A 3 g video antenna, 59 mm long on a 3.8 mm stalk, has to stand square on the 2 mm wall of a drone's tail and survive knocks without breaking. The wall has a 6.3 mm hole for it and, 6.2 mm to either side, M2 × 6 thread-forming screws that come from outside and reach 4.5 mm past the wall's inner face; two 1.1 mm cables leave the stalk's foot side by side, each ending in a U.FL plug, about 3 mm wide and 2 mm thick, that has to pass through the mount. Behind the wall there is 16.2 mm of width, but a receiver's edge lies 2.9 mm above the hole's axis; 3,000 a year.

If the mount bends, the antenna doesn't break, so I mould it in TPU. The stalk is pressed 12 mm deep into a 3.5 mm bore, 0.3 mm tight, and can be pulled out and replaced. An 8 g landing bends it with only about 0.24 N × 40 mm = 10 N mm.

A collar, 6 mm thick at its root, passes out through the wall and stands 6.5 mm proud. Behind the wall a flange of 15.8 × 5.6 mm spreads the load and stays clear of the receiver. It is 4.5 mm thick, the full reach of the screws, which form their threads in 1.6 mm pilot holes.

The stalk's seat ends on a ledge, and a slot of 4.6 × 3.2 mm, lengthwise in the flange, goes on for the two cables, 2.3 mm across together. A 2.8 mm bore would take the cables but not let their plugs through: beside the first cable it leaves 2.8 − 1.1 = 1.7 mm, and the second plug is 2 mm thick. Plug and cable together measure 3 mm by 2 + 1.1 = 3.1 mm, which passes the slot either way round; the 3.8 mm stalk still has 0.3 mm of ledge on either side. The 3.5 mm bore above it stretches for the plugs as it does for the stalk. The mould parts on the flange's face, and the collar has half a degree of draft, so two plates with straight core pins suffice.

CAD program (build123d, mm):

```python
"""Antenna socket. A collar through the tail's wall that grips the antenna's stalk, on a flange behind it. 95A TPU.

The origin is on the hole's axis, in the wall's outer face; z points outward.
"""

from math import radians, tan
from build123d import *

UP = (Align.CENTER, Align.CENTER, Align.MIN)
LEAD_IN = 0.3
LEAD_ANGLE = 30
CORE_DRAFT = 0.5
PILOT_M2 = 1.6
GRIP = 0.3
HOOD_WALL = 2
AERIAL_SCREWS = 12.4
SOCKET_FLANGE, STALK_SEAT, FEED_SLOT = (15.8, 5.6, 4.5), 5.5, (4.6, 3.2, 0.8)
AERIAL_STALK = 3.8
AERIAL_COLLAR = (6, 6.5)


def outline(points, plane=Plane.XY, radius=0):
    """A face through (u, v) or (u, v, corner radius)."""
    with BuildSketch() as sketch:
        with BuildLine():
            if radius or len(points[0]) == 3:
                FilletPolyline(*[p[:2] for p in points], radius=radius or [p[2] for p in points], close=True)
            else:
                Polyline(*points, close=True)
        make_face()
    face = sketch.face()
    return plane * (face if face.normal_at().Z > 0 else -face)


def turned(points):
    """A half section (r, z) to revolve about Z."""
    return outline(points, Plane.XZ)


def flare(length=LEAD_IN, angle=LEAD_ANGLE):
    """How far a lead-in of that length opens on each side."""
    return length * tan(radians(angle))


collar, top, grip = AERIAL_COLLAR[0] / 2, AERIAL_COLLAR[1], (AERIAL_STALK - GRIP) / 2
with BuildPart() as socket:
    with BuildSketch(Plane.XY.offset(-HOOD_WALL)):
        SlotOverall(*SOCKET_FLANGE[:2])
        with GridLocations(AERIAL_SCREWS, 0, 2, 1):
            Circle(PILOT_M2 / 2, mode=Mode.SUBTRACT)
    extrude(amount=-SOCKET_FLANGE[2])
    with Locations((0, 0, -HOOD_WALL)):
        Cone(collar, collar - flare(top + HOOD_WALL, CORE_DRAFT), top + HOOD_WALL, align=UP)
    chamfer(socket.edges().sort_by(Axis.Z)[-1], LEAD_IN)
    revolve(turned([(0, top), (grip + LEAD_IN, top), (grip, top - 2 * LEAD_IN), (grip, -STALK_SEAT), (0, -STALK_SEAT)]), Axis.Z, mode=Mode.SUBTRACT)
    with BuildSketch(Plane.XY.offset(-STALK_SEAT)):
        RectangleRounded(*FEED_SLOT)  # a U.FL plug passes beside the other feed's cable
    extrude(amount=STALK_SEAT - HOOD_WALL - SOCKET_FLANGE[2], mode=Mode.SUBTRACT)

result = socket.part
```
